The front of a robot's head: it frames the touch screen and holds what lies behind it. 2,000 a year.

Datum: the head's centre, and depths behind the face.
- The back shell's rim is a full oval, 240 x 176 mm, at depth 14.3, which leaves a 0.3 mm gap at the seam; four 2.9 mm tapping screws at (±102, ±36) join the two, through towers that end at depth 15.
- Display: 184 x 114 x 5 mm, 172 x 100 in view, centred 2 above the datum, on a 1 mm foam gasket.
- Metal frame plate at depth 10.6, on four 2.9 mm screws at (±68, 67) and (±44, -64).
- Board at the same depth, on two 2.2 mm screws at (±37, 72). At height 74 it has a camera in the middle, infrared emitters at ±14 and microphones at ±26. A dark window, 1.3 mm thick, covers them, flush with the face. It widens from 88 mm at height 66 to 106 at the top, and runs on over the edge to depth 12. It has a 1.2 mm port before each microphone; on each microphone sits a soft boot, 2.6 mm thick, to be squeezed by 0.3.
- Below, the neck needs a 51 mm wide passage from just behind the face.
- 150 N, pressing down on the top of the back shell 2 mm behind the seam, in the middle or 80 mm to one side, passes through to the frame plate.

So many seats at fixed depths in one visible face call for a moulding; ABS gives the surface and holds tapping screws. The wall is 2.6 mm, with a 4 mm rounded edge and a lip that enters the back shell.

All bosses rise from the back of the face and end at the depth of what they carry, so no spacers are needed. Those for 2.9 mm screws are 6 mm across. The four at the frame plate share the 150 N, about 38 N each when it is centred. When it is 80 mm to one side, the upper one there takes about 70 N; on a boss 8 mm tall that makes about 25 MPa at the root. The load first crosses the four bosses at the back shell, which are 12.4 mm tall: there up to 64 N makes about 34 MPa, if the lip takes none of it. ABS yields at some 40, so these four have the least to spare.

The screen's opening is 170.6 x 98.6 mm inside and flares by 15 degrees, so the display's edge stays hidden and fingers reach its corners. Short ribs guide the display onto its gasket with 1.1 mm to spare.

The dark window lies in a recess that is open at the top. Behind it are holes for lens and emitters, and two ducts with a 2 mm bore that lead sound to the microphones. Under the chin a notch 52 mm wide clears the neck; its sides lean 3.5 degrees, since the mould's halves shut along them.

The model, in CadQuery:

```python
"""Bezel. z is up from the robot's floor, with the head's centre at 512; y runs to the back, with the face at -55."""

import math
import cadquery as cq

HEIGHT = 600
DRAFT, SHUT_DRAFT = 1, 3.5  # of moulded walls, and of edges along which a mould's halves shut on each other
GATE_RELIEF, RELIEF_W, RIM_RELIEF_W = 0.5, 8, 12  # depth and widths of the room that a piece leaves for its neighbour's gate vestige
HEAD_W, HEAD_H, HEAD_FULL, HEAD_WALL = 240, 176, 3, 2.6
HEAD_Z = HEIGHT - HEAD_H / 2
FACE_Y, HEAD_SEAM_Y, FACE_EDGE = -55, -41, 4
SCREEN_W, SCREEN_H, SCREEN_Z = 172, 100, 514
BROW_TOP_W, BROW_LOW_W, BROW_LOW, BROW_R, BROW_T = 106, 88, 578, 10, 1.3
BROW_Z, EMITTER_X, MICROPHONE_X = 586, 14, 26
HEAD_SCREWS = [(x, HEAD_Z + z) for x in (102, -102) for z in (36, -36)]
HEAD_SCREW_Y, HEAD_GATE_X = -40, 38
NECK_SLOT_W = 51
DISPLAY, GASKET_T, DISPLAY_ROOM = (184, 114, 5), 1, 1.1  # 8 inch panel with touch glass, on double-sided foam tape
DISPLAY_Y = FACE_Y + HEAD_WALL + GASKET_T
FRAME_Y = DISPLAY_Y + DISPLAY[2] + 2
FRAME_SCREWS = [(68, 579), (-68, 579), (44, 448), (-44, 448)]
BROW_BOARD_Z = 584
BROW_HOLES = [(37, 0), (-37, 0)]
BOOT = (7, 8, 2.6)
BOOT_SQUEEZE = 0.3
DUCT_D = 5.6
DUCT_BORE = 2
PILOT = {2.2: 1.7, 2.9: 2.3}  # holes for thread-forming screws


def tan(degrees):
    return math.tan(math.radians(degrees))


def polar(radius, degrees):
    return radius * math.cos(math.radians(degrees)), radius * math.sin(math.radians(degrees))


FRONT = (0, -1, 0)
BACK = (0, 1, 0)


def rod(at, d, length, draft=0.0):
    """A cylinder that runs to the front from a point; with draft it grows along its way."""
    if draft:
        return cq.Solid.makeCone(d / 2, d / 2 + length * tan(draft), length, cq.Vector(*at), cq.Vector(*FRONT))
    return cq.Solid.makeCylinder(d / 2, length, cq.Vector(*at), cq.Vector(*FRONT))


def pad(at, w, h, r, length, draft):
    """A rounded rectangle on a plane, raised along its normal; with draft it grows."""
    g = length * tan(draft)
    low = cq.Sketch().rect(w, h).vertices().fillet(r)
    top = cq.Sketch().rect(w + 2 * g, h + 2 * g).vertices().fillet(r + g)
    return cq.Workplane(at).placeSketch(low, top.moved(cq.Location(cq.Vector(0, 0, length)))).loft(ruled=True)


def ring(points):
    """A closed smooth curve."""
    edge = cq.Edge.makeSpline([cq.Vector(*p) for p in points], periodic=True, parameters=list(range(len(points) + 1)))
    return cq.Wire.assembleEdges([edge])


def oval(half_width, half_height, full, count=32, start=90):
    """Points of a superellipse: 2 is an ellipse, more is fuller."""
    ways = [polar(1, 360 * k / count + start) for k in range(count)]
    sizes = [(abs(u) ** full + abs(v) ** full) ** (-1 / full) for u, v in ways]
    return [(half_width * s * u, half_height * s * v) for (u, v), s in zip(ways, sizes)]


def facing(x, y, z, way=FRONT):
    """An upright plane that looks to the front or the back, with its y up."""
    return cq.Plane(origin=(x, y, z), xDir=(-way[1], 0, 0), normal=way)


def head_ring(y, out):
    return ring([(x, y, HEAD_Z + z) for x, z in oval(HEAD_W / 2 + out, HEAD_H / 2 + out, HEAD_FULL, 40, -90)])


def face_rings(depth, angles, past=0.0):
    """Sections through the bezel's rounded edge and drafted rim, at a depth under its skin."""
    radius, front = FACE_EDGE - depth, FACE_Y + depth
    rim = (front + radius - HEAD_SEAM_Y) * tan(2) - depth
    rows = [(front + radius * (1 - s), rim - radius * (1 - c)) for c, s in (polar(1, a) for a in angles)]
    return [head_ring(y, g) for y, g in (*rows, (HEAD_SEAM_Y + past, past * tan(2) - depth))]


def face_body(depth, angles, past=0.0):
    """The smooth rounded edge, and the straight rim behind it."""
    rings = face_rings(depth, angles, past)
    edge = cq.Solid.makeLoft(rings[:-1])
    rim = cq.Solid.makeLoft(rings[-2:], True)
    return cq.Workplane(obj=edge.fuse(rim))


def face_room(depth, past=3.0):
    return cq.Solid.makeLoft(face_rings(depth, (90, 0), past), True)


def brow_outline(grow=0.0):
    slope = (BROW_TOP_W - BROW_LOW_W) / 2 / (HEIGHT - BROW_LOW)
    low, top = BROW_LOW_W / 2 + grow, BROW_TOP_W / 2 + grow + 20 * slope
    return (
        cq.Workplane("XZ", origin=(0, FACE_Y - 5, 0))
        .polyline([(-low, BROW_LOW - grow), (low, BROW_LOW - grow), (top, HEIGHT + 20), (-top, HEIGHT + 20)])
        .close()
        .extrude(-(HEAD_SEAM_Y - FACE_Y + 3 + grow))
        .edges("|Y")
        .edges("<Z")
        .fillet(BROW_R + grow)
    )


def head_band(y0, y1, out):
    return cq.Solid.extrudeLinear(head_ring(y0, out), [], cq.Vector(0, y1 - y0, 0))


def brow_seat(depth):
    """What lies behind the brow window."""
    room = (
        cq.Workplane("XY")
        .box(120, HEAD_SEAM_Y - 1 - FACE_Y, HEIGHT - BROW_LOW + 4, centered=(True, False, False))
        .translate((0, FACE_Y, BROW_LOW - 4))
    )
    return face_body(depth, range(90, -1, -15), 3).intersect(room)


def chin_notch():
    """The front end of the neck's slot, behind the face."""
    return pad(facing(0, FACE_Y + HEAD_WALL, HEAD_Z - HEAD_H / 2, BACK), NECK_SLOT_W + 1, 14, 0.5, 16, SHUT_DRAFT)


def rim_relief():
    """Under the chin, beside the notch, the bezel's rim stands back from the head shell's gate."""
    return pad(facing(HEAD_GATE_X, HEAD_SEAM_Y - GATE_RELIEF, HEAD_Z - HEAD_H / 2, BACK), RIM_RELIEF_W, 14, 0.5, 4, SHUT_DRAFT)


inner = FACE_Y + HEAD_WALL
bezel = (
    face_body(0, (90, 60, 30, 0))
    .union(head_band(HEAD_SEAM_Y - 0.5, HEAD_SEAM_Y + 2, -1.45))  # lip
    .cut(face_room(HEAD_WALL))
    .cut(chin_notch())
    .cut(rim_relief())
)

bosses = [(x, z, HEAD_SCREW_Y, 2.9) for x, z in HEAD_SCREWS]
bosses += [(x, z, FRAME_Y, 2.9) for x, z in FRAME_SCREWS]
bosses += [(x, BROW_BOARD_Z + z, FRAME_Y, 2.2) for x, z in BROW_HOLES]
for x, z, y, d in bosses:
    bezel = bezel.union(rod((x, y, z), 2 * d + 0.2, y - inner + 0.5, 0.5))

w, h = (size / 2 + DISPLAY_ROOM + 0.75 for size in DISPLAY[:2])  # ribs that guide the display onto its gasket
ribs = [(x, z, 1.3, 16) for x in (w, -w) for z in (20, -20)] + [(x, z, 16, 1.3) for x in (82, -82) for z in (h, -h)]
for x, z, a, b in ribs:
    bezel = bezel.union(pad(facing(x, inner + 5, SCREEN_Z + z), a, b, 0.3, 5.5, DRAFT))

duct = FRAME_Y - BOOT[2] + BOOT_SQUEEZE
for x in (MICROPHONE_X, -MICROPHONE_X):
    bezel = bezel.union(rod((x, duct, BROW_Z), DUCT_D, duct - inner + 0.5, 0.5))

holes = [rod((x, y, z), PILOT[d] + 0.05, y - inner + (0.6 if d > 2.5 else -0.5), -0.55) for x, z, y, d in bosses]
holes += [rod((x, inner + 1, BROW_Z), d, 5) for x, d in ((0, 7), (EMITTER_X, 5), (-EMITTER_X, 5))]
holes += [rod((x, duct, BROW_Z), DUCT_BORE, duct - FACE_Y, -0.55) for x in (MICROPHONE_X, -MICROPHONE_X)]
for hole in holes:
    bezel = bezel.cut(hole)
bezel = bezel.cut(pad(facing(0, inner + 0.1, SCREEN_Z), SCREEN_W - 1.4, SCREEN_H - 1.4, 0.5, 4, 15))

recess = brow_outline(0.1)
relief = pad(facing(0, recess.val().BoundingBox().ymax + GATE_RELIEF, HEIGHT), RELIEF_W, 8, 0.3, 1, DRAFT)  # for the window's gate
bezel = bezel.cut(recess.union(relief).cut(brow_seat(BROW_T + 0.05)))

result = bezel
```
